- Cross-member under a camera tray; joins the tray's two side plates. Datum: the rail's left end.
- Side plates: inner faces 173 mm apart. One M3 screw through each plate enters the rail's end on its centreline.
- Tray: 3 mm laminate lying on top. M3 x 8 countersunk screws come down at 26 and 152 mm.
- The camera screw's knob slides under the tray and comes within 4 mm of the rear rail's centreline. Both rails are to be the same.
- Load: a 1.5 kg camera, which balances 35 mm behind the front rail's centreline and 59 mm ahead of the rear one's. The front rail bears the more, 9.2 N, taken at mid-length; allow three times that.
- Outdoors, -15 to 40 °C.
- Two an aircraft, 20 a year.

The knob leaves 4 mm on one side of the centreline, so a centred bar can be 8 mm wide at most. I take 6 mm square 6061. It clears the knob by 1 mm and still has 1.5 mm of metal beside an M3 thread in its end.

Sawing to a stop gives the 173 mm that spaces the side plates. The holes are drilled and tapped in a jig, and the bar is anodised.

With 9.2 N in the middle the bar sags about 0.13 mm. Three times that load bends it to 33 MPa, so nothing heavier is called for.

The end threads are 7 mm deep and stop well short of the cross holes. Those are tapped right through, and the tray screws reach 5 mm into the 6 mm bar without coming out below.

The part in CadQuery (millimetres):

```python
"""Tray rail. The origin lies on its centreline, 92 mm from the left end; x runs to the right, and z up to the tray."""

import cadquery as cq

M3 = 3
M3_CORE = 2.5
EDGE_THREAD = 7  # blind threads in the rail's ends
TAP_RUN_OUT = 1.5  # core hole under a blind thread
PLATE = 3
CHEEK_X = (-95, 81)  # left face of the left and of the right side plate
RAIL = 6
TRAY_SCREWS_X = [-66, 60]
TRAY_X = (CHEEK_X[0] + PLATE, CHEEK_X[1])


def tapped_hole(depth, major=M3, core=M3_CORE):
    """The room of a blind tapped hole, from z = 0 down."""
    floor = depth + TAP_RUN_OUT
    return (
        cq.Workplane("XZ")
        .polyline([(0, 0), (0, -floor - 0.3 * core), (core / 2, -floor), (core / 2, -depth), (major / 2, -depth), (major / 2, 0)])
        .close()
        .revolve(360, (0, 0, 0), (0, 1, 0))
    )


def facing(point, way):
    """A place whose z axis points along `way`: a screw's head looks that way."""
    return cq.Location(cq.Plane(origin=point, normal=way))


RAIL_HOLES = [((x, 0, 0), (s, 0, 0)) for x, s in zip(TRAY_X, (-1, 1))]

rail = (
    cq.Workplane("YZ", origin=(TRAY_X[0], 0, 0))
    .rect(RAIL, RAIL)
    .extrude(TRAY_X[1] - TRAY_X[0])
    .faces(">Z")
    .workplane(origin=(0, 0, 0))
    .pushPoints([(x, 0) for x in TRAY_SCREWS_X])
    .hole(M3)
)
for hole in RAIL_HOLES:
    rail = rail.cut(cq.Workplane(obj=tapped_hole(EDGE_THREAD).val().moved(facing(*hole))))

result = rail
```
